Rear half of a toy robot's head, which carries the electronics and the on/off switch. Datum: the torso's roof, on the centre plane and the head's seam.

- Torso roof: 1.4 thick, with an 18.4 x 14.4 opening that must hold the head without letting it turn.
- Front half: hollow 4.4 mm spigots, 1 high, for 2.3 mm tapping screws, at ±25.4 and 13.3 up. Two prongs end 12.85 behind the seam, 0.05 from the switch's body, and back it.
- Speaker: 27 mm, rim 2 thick, facing rearward 8 behind the seam, 16.6 up. It must be heard.
- Circuit board: rear face 0.4 behind the seam, screw holes at ±15.2, 9.5 up.
- Slide switch: body 13.6 wide, 5 deep, 4 high; face 17.9 behind the seam, 4.2 up. Knob 5.6 x 3.2, travel 5.4, worked by a child's thumb.

It is dropped from 850 mm. 100,000 a year.

Everything in this half can be laid in from the open seam, so all its seats face forward and a two-plate mould forms them. I use ABS with 1.4 mm walls for the drops.

Half of an oblong neck goes through the roof. Below it a flange 2 mm wider all round lies under the roof, so the closed torso traps the head, and the oblong keeps it from turning.

Four stepped fins seat the speaker at 27.1 mm, where it is cemented, and four slots 1 mm wide let the sound out behind it. The fins alone would leave its rim open all round, and the sound from the cone's back, which comes some 27 mm further, would weaken that from its front below about 2 kHz, and cancel three quarters of it at 500 Hz. So a sheet of closed-cell foam 3 mm thick closes the gap from the rim to the head's walls. It is stuck on rim and fins, which end level 6 mm behind the seam, before the board goes in, and leaves 2.6 mm behind the board for its solder joints. It has a 22 mm hole for the speaker's back, and is cut close round the bosses, screw tubes, prongs and wires. The neck's bore reaches to 5.6 mm behind the seam and leaves the sheet only 0.4 mm of floor there, so a tongue of the foam, 15 mm wide and 3 long, is stuck down the bore's rear wall. Two bosses end at the board's rear face and take its screws. The switch drops into a close pocket, and the front half's two prongs keep the thumb from pushing it out again. Its slot is 11.4 mm wide, the knob's 5.6 plus 5.4 of travel with 0.4 to spare, and the nape is cut back around it for the thumb.

Two screw wells open to the rear, and their sockets take the front half's spigots. Ear pods, a crest and a dimple with a bar across it complete the outside.

The part in CadQuery (millimetres):

```python
"""Head back. z is measured from the floor that the robot stands on: the torso's roof is at z = 191.7. The seam is at y = 0, and the rear is toward -y."""

import math
import cadquery as cq

WALL = 1.4
DRAFT = math.tan(math.radians(1))
CORE_DRAFT = math.tan(math.radians(0.7))
PILOT_D, PILOT_DEPTH, CLEAR_D, WELL_D = 1.95, 14.5, 2.6, 4.6
TUBE_D, BOSS_D, SPIGOT_D, SPIGOT_H = 7, 5.2, 4.4, 1
SEAT = SPIGOT_H + WALL  # a screw's head bears so far from the seam
RELIEF = 0.8
HEAD = [(192.4, -21, 21, -18, 18, 2.3), (194.5, -25, 25, -20.8, 21, 2.3), (199, -26.6, 26.6, -22.3, 23, 2.3), (204, -26.8, 26.8, -22.6, 23.6, 2.3),
        (212, -25.2, 25.2, -21.2, 22.5, 2.2), (217, -22.1, 22.1, -18.6, 20, 2.2), (221, -18.3, 18.3, -14.6, 16, 2.1),
        (224, -12.5, 12.5, -9.5, 10.5, 2), (225.4, -5, 5, -4, 4.5, 2)]
HELMET = [(13.6, 231), (13, 222.8), (13.9, 211), (14.6, 189), (34, 189), (34, 231)]  # the raised shell on each side
HELMET_ROOM_X = 18.5  # it is cored from here outward
NAPE_CHEEK = [(12.2, 222.6), (5.6, 212.6), (6.6, 203), (13, 203), (13, 211)]  # below the sunk V that the vents lie in
NAPE_STRIP = [(5.6, 211.3), (4.4, 201.6)]
CREST = [(214.5, -3.6, 3.6, -16.5, 17.5, 3), (219, -5.6, 5.6, -17.8, 19.6, 3), (224, -6.3, 6.3, -16, 17.5, 4), (227.5, -5.9, 5.9, -12.5, 13, 4),
         (229.3, -5, 5, -8, 8, 4), (229.9, -3, 3, -4, 4, 3)]
CREST_ROOM = [(217, -3.8, 3.8, -13, 15, 3), (223, -4.5, 4.5, -13.6, 15, 3.5), (226.4, -4.2, 4.2, -11, 11.4, 3.5), (228, -3, 3, -5, 5, 3)]
EAR_Z = 203.3
EAR = [(20, 10.4), (27, 10.2), (29.3, 9), (30.4, 7.6), (30.6, 6.6), (31.2, 6.6), (32.2, 5.2), (32.4, 1)]  # x, radius
DIMPLE_Z, DIMPLE_R, DIMPLE_Y = 216.2, 5.6, -23
LOOP = [(-15, 209.6), (-21.2, 209.6), (-22, 211), (-21.3, 215), (-19.4, 218.2), (-17.4, 219), (-15, 219)]  # y, z
LOOP_W = 2.8
VENTS = [((1.7, 210.8), (1.7, 216.4)), ((8.2, 216.4), (10.9, 220.8))]
VENT_W = 1
PORT = (5, 2.4, 203.2)  # width, height, z of the small window over the switch
SWITCH_Z, SWITCH_Y, SWITCH_SLOT = 195.9, -19.4, (11.4, 3.8)
NAPE = [(8.8, 201.3), (5.9, 191)]
HEAD_SCREWS = [(s * 25.4, 205) for s in (-1, 1)]
NECK = (9, 7)  # half width, half depth
NECK_FLANGE = (188.5, 190)
SWITCH_BODY = (13.6, 5, 4)
SWITCH_FACE = SWITCH_Y + 1.5
SPEAKER_D, SPEAKER_Y, SPEAKER_Z = 27, -8, 208.3
SPEAKER_FINS = (15, -25)
BOARD_T = 1.2
BOARD_Y = 0.8
BOARD_Z = 207
BOARD_HOLES = [(s * 15.2, -5.8) for s in (-1, 1)]


def spot(along, t, a, b):
    """The point at t along an axis, with a and b on the other two axes in the order x, y, z."""
    return cq.Vector(*{"x": (t, a, b), "y": (a, t, b), "z": (a, b, t)}[along])


def oval(along, t, a0, a1, b0, b1, fullness):
    """The four edges of a smooth closed section. It is widest on the seam, where it crosses one."""
    p = 1 - 0.134 * (2 / fullness) ** 2.4
    reach = (4 + 2 * p) / 6
    q = (48 * reach * 2 ** (-1 / fullness) - 1) / 23 - p
    quarter = [(p, q), (q, p), (0, 1)]
    unit = [(u * c - v * s, u * s + v * c) for c, s in ((1, 0), (0, 1), (-1, 0), (0, -1)) for u, v in quarter]

    def across(u, lo, hi):
        mid = 0 if lo < -2.5 and hi > 2.5 else (lo + hi) / 2
        return mid + u / reach * (hi - mid if u > 0 else mid - lo)

    poles = [spot(along, t, across(u, a0, a1), across(v, b0, b1)) for u, v in unit]
    around = list(zip(poles[-1:] + poles[:-1], poles, poles[1:] + poles[:1]))
    points = [(a + b * 4 + c) / 6 for a, b, c in around]
    tangents = [(c - a) / 2 for a, b, c in around]
    return [cq.Edge.makeSpline([points[(first + k) % 12] for k in range(4)], [tangents[first], tangents[(first + 3) % 12]],
                               parameters=[0.0, 1.0, 2.0, 3.0], scale=False) for first in (0, 3, 6, 9)]


def eased(rows, count):
    """Rows at even steps on curves that pass through the given ones without overshoot."""
    steps = [math.hypot(b[0] - a[0], max(abs(v - u) for u, v in zip(a[1:5], b[1:5]))) for a, b in zip(rows, rows[1:])]
    rates = [[(v - u) / h for u, v in zip(a, b)] for a, b, h in zip(rows, rows[1:], steps)]
    slopes = [rates[0], *([2 * p * q / (p + q) if p * q > 0 else 0 for p, q in zip(a, b)] for a, b in zip(rates, rates[1:])), rates[-1]]
    run, out = [0], []
    for step in steps:
        run.append(run[-1] + step)
    for i in range(count):
        s = run[-1] * i / (count - 1)
        k = min(sum(r <= s for r in run), len(steps)) - 1
        t, h = (s - run[k]) / steps[k], steps[k]
        out.append(tuple((1 + 2 * t) * (1 - t) ** 2 * a + t * (1 - t) ** 2 * h * p + t * t * (3 - 2 * t) * b + t * t * (t - 1) * h * q
                         for a, b, p, q in zip(rows[k], rows[k + 1], slopes[k], slopes[k + 1])))
    return out


def as_runs(rows):
    return rows if isinstance(rows[0], list) else [rows]


def inner(rows, wall):
    """The rows of the room that a wall leaves inside a body."""
    fine = eased([row for run in as_runs(rows) for row in run], 160)
    first, last, out = fine[0][0] + wall, fine[-1][0] - wall, []
    for i in range(41):
        t = first + (last - first) * (1 - math.cos(math.pi * i / 40)) / 2
        near = [(r, math.sqrt(wall ** 2 - (r[0] - t) ** 2)) for r in fine if abs(r[0] - t) < wall]
        a0, b0 = (max(r[k] + d for r, d in near) for k in (1, 3))
        a1, b1 = (min(r[k] - d for r, d in near) for k in (2, 4))
        if min(a1 - a0, b1 - b0) > 2:
            out.append((t, a0, a1, b0, b1, near[len(near) // 2][0][5]))
    return out


def grown(rows, by):
    """The rows of a body that stands so much proud of another."""
    return [[(t, a0 - by, a1 + by, b0 - by, b1 + by, n) for t, a0, a1, b0, b1, n in run] for run in as_runs(rows)]


def body(rows, along="z", pull="y"):
    """A smooth solid through rows; a list of lists of rows has a crease between the lists. Its ends have draft along the pull, if it has one."""
    runs = [eased(run, 12 if len(run) < 6 else 16) if len(run) > 2 else run for run in as_runs(rows)]
    if pull:
        def ridge(row, way):
            t, *spans, n = row
            k = 2 * "xyz".replace(along, "").index(pull)
            lo, hi = spans[k:k + 2]
            mid = (lo + hi) / 2 * (lo > -2.5 or hi < 2.5)
            spans = [v + by for v, by in zip(spans, (1.2, -1.2, 1.2, -1.2))]
            spans[k:k + 2] = mid - 0.5, mid + 0.5
            return [(t + way * DRAFT * (hi - lo) / 2, *spans, n)]

        runs = [ridge(runs[0][0], -1), *runs, ridge(runs[-1][-1], 1)]
    sections = [[oval(along, *row) for row in run] for run in runs]
    straight = [run for run in sections if len(run) == 2] + [[a[-1], b[0]] for a, b in zip(sections, sections[1:])]
    faces = []
    for run in sections:
        if len(run) > 2:
            loft = cq.Solid.makeLoft([cq.Wire.assembleEdges(section) for section in run])
            faces += [face for face in loft.Faces() if face.geomType() != "PLANE"]
    faces += [cq.Face.makeRuledSurface(*edges) for a, b in straight for edges in zip(a, b)]
    faces += [cq.Face.makeFromWires(cq.Wire.assembleEdges(end), []) for end in (sections[0][0], sections[-1][-1])]
    return cq.Solid.makeSolid(cq.Shell.makeShell(faces))


def both(half):
    """A symmetric outline from its right half."""
    return [*half, *((-a, b) for a, b in reversed(half))]


def inset(points, by):
    """The outline whose sides lie so much further in."""
    turn = math.copysign(1, sum(a[0] * b[1] - a[1] * b[0] for a, b in zip(points, points[1:] + points[:1])))
    out = []
    for before, here, after in zip(points[-1:] + points[:-1], points, points[1:] + points[:1]):
        u, v = (cq.Vector(here) - cq.Vector(before)).normalized(), (cq.Vector(after) - cq.Vector(here)).normalized()
        shift = cq.Vector(-u.y - v.y, u.x + v.x) * (turn * by / (1 + u.dot(v)))
        out.append((here[0] + shift.x, here[1] + shift.y))
    return out


def outline(along, t, points, radii):
    """A closed outline across an axis, with rounded corners."""
    corners = [spot(along, t, a, b) for a, b in points]
    bends = []
    for before, here, after, r in zip(corners[-1:] + corners[:-1], corners, corners[1:] + corners[:1], radii):
        u, v = (before - here).normalized(), (after - here).normalized()
        half = math.acos(u.dot(v)) / 2
        bends.append([here + u * (r / math.tan(half)), here + (u + v).normalized() * (r / math.sin(half) - r),
                      here + v * (r / math.tan(half))] if r else [here])
    edges = []
    for bend, following in zip(bends, bends[1:] + bends[:1]):
        edges += [cq.Edge.makeThreePointArc(*bend)] if len(bend) > 1 else []
        edges.append(cq.Edge.makeLine(bend[-1], following[0]))
    return cq.Wire.assembleEdges(edges)


def slab(points, along, *levels, radii=0):
    """An outline drawn along an axis; each level is a place, or (place, inset)."""
    levels = [level if isinstance(level, tuple) else (level, 0) for level in levels]
    radii = radii if isinstance(radii, list) else [radii] * len(points)
    return cq.Solid.makeLoft([outline(along, t, inset(points, by), [max(r - by, 0.2) * (r > 0) for r in radii]) for t, by in levels], True)


def drafted(points, along, wide, narrow, radii=0, draft=DRAFT):
    """An outline that has its size at one place and tapers toward another."""
    return slab(points, along, wide, (narrow, abs(wide - narrow) * draft), radii=radii)


def flared(points, along, narrow, wide, radii=0, draft=DRAFT):
    """An outline that has its size at one place and widens toward another."""
    return drafted(points, along, narrow, wide, radii, -draft)


def rect(a0, a1, b0, b1):
    return [(a0, b0), (a1, b0), (a1, b1), (a0, b1)]


def ring(section, along, a=0, b=0):
    """A closed section of (place along the axis, radius), revolved about the axis through a, b."""
    wire = cq.Wire.makePolygon([spot(along, t, a + r * 0.6, b + r * 0.8) for t, r in section], close=True)
    return cq.Solid.revolve(wire, [], 360, spot(along, 0, a, b), spot(along, 1, a, b))


def turned(profile, along, a=0, b=0):
    """A round body that is solid up to its axis."""
    first, last = profile[0], profile[-1]
    return ring([(first[0], 0)] * (first[1] > 0) + list(profile) + [(last[0], 0)] * (last[1] > 0), along, a, b)


def peg(d, along, a, b, start, end, draft=0):
    """A round pin or hole of size d at its start, that widens by the draft toward its end."""
    return turned([(start, d / 2), (end, d / 2 + abs(end - start) * draft)], along, a, b)


def polar(r, angle):
    return r * math.cos(math.radians(angle)), r * math.sin(math.radians(angle))


def stroke(start, end, width):
    """The outline of a straight slot."""
    side = (cq.Vector(end) - cq.Vector(start)).normalized().cross(cq.Vector(0, 0, width / 2))
    return [(p[0] + s * side.x, p[1] + s * side.y) for p, s in ((start, 1), (end, 1), (end, -1), (start, -1))]


def plate(rows, height, points, way, past=3):
    """A bevelled plate of that outline (x, z) that stands proud of a body's front (way 1) or back (-1)."""
    fine = eased([row for run in as_runs(rows) for row in run], 120)

    def depth(x, z):
        _, x0, x1, y0, y1, n = min(fine, key=lambda row: abs(row[0] - z))
        return (y1 if way > 0 else -y0) * max(1 - abs((2 * x - x0 - x1) / (x1 - x0)) ** n, 0) ** (1 / n)

    steps = [math.ceil(math.dist(a, b) / 8) for a, b in zip(points, points[1:] + points[:1])]

    def divided(by):
        corners = inset(points, by)
        return [(a[0] + (b[0] - a[0]) * k / n, a[1] + (b[1] - a[1]) * k / n)
                for a, b, n in zip(corners, corners[1:] + corners[:1], steps) for k in range(n)]

    depths, under, over = [depth(*p) for p in divided(0)], 0.8, height + 0.6
    rims = [(-under - 0.2, [-past] * len(depths)), (-under, [max(d - under, 0.5 - past) for d in depths]),
            (over, [max(d, 1 - past) + over for d in depths]), (over + 0.3, [45] * len(depths))]
    wires = [cq.Wire.makePolygon([cq.Vector(x, way * y, z) for (x, z), y in zip(divided(by * 0.85), ys)], close=True) for by, ys in rims]
    return body(grown(rows, height), pull=None).intersect(cq.Solid.makeLoft(wires, True))


def well(along, a, b, way, seat=SEAT):
    return turned([(way * 0.5, CLEAR_D / 2), (way * seat, CLEAR_D / 2 + seat * CORE_DRAFT), (way * seat, WELL_D / 2),
                   (way * 40, WELL_D / 2 + 40 * CORE_DRAFT)], along, a, b)


def well_tube(along, a, b, way):
    socket = SPIGOT_D / 2 + 0.1
    return ring([(-way, socket), (-way, TUBE_D / 2), (way * 40, TUBE_D / 2 + 40 * CORE_DRAFT), (way * 40, 0), (way * SPIGOT_H, 0),
                 (way * SPIGOT_H, socket)], along, a, b)


def boss(along, a, b, way, face=0, past=1.5):
    start, floor, end = (face + way * t for t in (-past, PILOT_DEPTH, 30))
    return ring([(floor, 0), (floor, PILOT_D / 2 - (PILOT_DEPTH + past) * CORE_DRAFT), (start, PILOT_D / 2), (start, BOSS_D / 2),
                 (end, BOSS_D / 2 + 30 * CORE_DRAFT), (end, 0)], along, a, b)


def pair(shape):
    return cq.Workplane().newObject([shape, shape.mirror("YZ")])


def neck(play, *heights, pull=None):
    return body([[(z, -NECK[0] - play, NECK[0] + play, -NECK[1] - play, NECK[1] + play, 3.2)] for z in heights], pull=pull)


def ear(wall=0):
    profile = EAR if not wall else [(EAR[0][0], EAR[0][1] - wall), (EAR[1][0] - 0.4, EAR[1][1] - wall), (EAR[3][0] - 1.1, EAR[3][1] - 1.2),
                                    (EAR[3][0] - 0.6, 1)]
    return turned(profile, "x", 0, EAR_Z)


def raised_head(height):
    return [(z + height * max(z - 210, 0) / 15, x0 - height, x1 + height, y0 - height, y1 + height, n) for z, x0, x1, y0, y1, n in HEAD]


def head_skin(way):
    return (
        cq.Workplane(obj=body(HEAD))
        .union(body(CREST))
        .union(pair(plate(raised_head(0.5), 0.3, HELMET, way)))
        .union(pair(ear()))
        .union(neck(0, NECK_FLANGE[0] + 0.5, HEAD[0][0] + 1))
        .union(neck(2, *NECK_FLANGE, pull="y"))
    )


def head_room():
    helmet_side = slab(rect(HELMET_ROOM_X, 40, 180, 240), "y", (-30, 30 * DRAFT), 0, (30, 30 * DRAFT))
    return (
        cq.Workplane(obj=body(inner(HEAD, WALL)))
        .union(pair(body(inner(raised_head(RELIEF), WALL)).intersect(helmet_side)))
        .union(body(CREST_ROOM))
        .union(pair(ear(WALL)))
        .union(neck(-WALL, NECK_FLANGE[0] - 1, HEAD[1][0] + 1))
    )


def dimple(wall=0):
    return cq.Workplane(cq.Plane((0, DIMPLE_Y, DIMPLE_Z), (0, -1, 0), (1, 0, 0))).sphere(DIMPLE_R + wall)


def head_back_outer():
    outer = (
        head_skin(-1)
        .union(plate(HEAD, 0.6, both(NAPE_STRIP), -1, -10))
        .union(pair(plate(HEAD, 0.5, NAPE_CHEEK, -1, -3)))
        .cut(cq.Workplane().box(600, 300, 600, centered=(True, False, True)))
        .cut(dimple())
        .union(slab(LOOP, "x", (-LOOP_W / 2, 0.5), (-LOOP_W / 2 + 0.6, 0), (LOOP_W / 2 - 0.6, 0), (LOOP_W / 2, 0.5)))
    )
    for a, b in VENTS:
        outer = outer.cut(pair(flared(stroke(a, b, VENT_W), "y", -9.5, -24, draft=CORE_DRAFT)))
    outer = outer.cut(slab(inset(both(NAPE), 1), "y", SWITCH_Y, (SWITCH_Y - 5, -1.6)))
    for w, h, z in (PORT, (*SWITCH_SLOT, SWITCH_Z)):
        outer = outer.cut(flared(rect(-w / 2, w / 2, z - h / 2, z + h / 2), "y", SWITCH_FACE + 0.5, -26, 0.4))
    for x, z in HEAD_SCREWS:
        outer = outer.cut(well("y", x, z, -1))
    return outer


def head_back_hollow():
    length, depth, height = SWITCH_BODY
    pocket = rect(-length / 2 - 0.05, length / 2 + 0.05, SWITCH_Z - height / 2 - 0.05, SWITCH_Z + height / 2 + 0.05)
    hollow = (
        head_room()
        .cut(dimple(1.3))
        .cut(flared(inset(both(NAPE), -0.4), "y", SWITCH_Y + 1.2, -26))
        .cut(flared(inset(pocket, -1.2), "y", SWITCH_FACE + 3, -24))
        .union(flared(pocket, "y", SWITCH_FACE, SWITCH_FACE + depth + 4, draft=CORE_DRAFT))
    )
    # Four stepped fins seat the speaker behind the vents. They end level with its rim, and a foam sheet on both closes the gap to the walls
    for angle in SPEAKER_FINS:
        ends = [(x, SPEAKER_Z + z) for x, z in (polar(SPEAKER_D / 2 + r, angle) for r in (-2.2, 1.6))]
        hollow = hollow.cut(pair(flared(stroke(*ends, 1.5), "y", SPEAKER_Y + 2, -26, draft=CORE_DRAFT)))
    hollow = hollow.union(peg(SPEAKER_D + 0.1, "y", 0, SPEAKER_Z, SPEAKER_Y, SPEAKER_Y + 2.5))
    for x, z in BOARD_HOLES:
        hollow = hollow.cut(boss("y", x, BOARD_Z + z, -1, BOARD_Y - BOARD_T, 0))
    for x, z in HEAD_SCREWS:
        hollow = hollow.cut(well_tube("y", x, z, -1))
    return hollow


outer = head_back_outer()
hollow = head_back_hollow()

result = outer.cut(hollow)
```
